- Turns a cable's pull into a push on a valve's release pin.
- Datum: its own pivot, a 6 mm pin.
- Cable: 48 mm above, pulling rearward with 115 N; it ends in a 5 mm round nipple and moves 11.4 mm.
- Release pin: 14 mm below, with its flat, hardened head 6 mm ahead at rest. It needs a stroke of 3.3 mm and up to 400 N, and a spring pushes it back.
- The valve block's rear face is 27 mm ahead and reaches 26 mm above the pivot. It may serve as a stop.
- A bracket stands 0.5 mm from one side of a 4 mm space.
- Oil and dust; 2,000 pieces a year.

The arms are fixed at 48 and 14 mm, so 115 N at the cable gives 394 N at the pin. A flat lever does that, laser cut from 4 mm C45.

The lower end is rounded at 6 mm and slides about 1.8 mm on the pin's head as the rocker swings by 14°. The head is hard, so the rocker is hardened to 45 HRC against wear, then blackened.

A heel reaches forward, 20 mm above the pivot, and meets the block's face. It sets the rest position when the spring drives the pin back.

Round the pivot the lever widens to 16 mm. The cable's 5.5 Nm gives only 34 MPa there, beside the 6.2 mm hole. The nipple's 5 mm hole has a 3 mm slit to the rear edge, through which the wire runs.

The model, in CadQuery:

```python
"""Rocker."""

import cadquery as cq

PUSH_OUT = 21
ROCKER_T, ROCKER_R, ROCKER_Z, WIRE_Z = 4, 6, 14, 62
ROCKER_X = -PUSH_OUT - ROCKER_R

outline = (
    cq.Workplane("XY")
    .center(0, WIRE_Z / 2 - ROCKER_Z + 3)
    .slot2D(WIRE_Z + 6 + 2 * ROCKER_R, 2 * ROCKER_R, 90)
    .extrude(ROCKER_T / 2, both=True)
)
boss = cq.Workplane("XY").circle(8).extrude(ROCKER_T / 2, both=True)
heel = (  # its heel rests on the block
    cq.Workplane("XY")
    .center((-ROCKER_X - 4) / 2, 20)
    .slot2D(-ROCKER_X + 4, 8)
    .extrude(ROCKER_T / 2, both=True)
)
slit = (  # the wire runs through a slit to its nipple
    cq.Workplane("XY")
    .center(-ROCKER_R, WIRE_Z - ROCKER_Z)
    .rect(2 * ROCKER_R, 3)
    .extrude(ROCKER_T, both=True)
)

result = (
    outline.union(boss)
    .union(heel)
    .cut(slit)
    .faces(">Z")
    .workplane(origin=(0, 0, 0))
    .hole(6.2)
    .faces(">Z")
    .workplane(origin=(0, WIRE_Z - ROCKER_Z, 0))
    .hole(5)
)
```
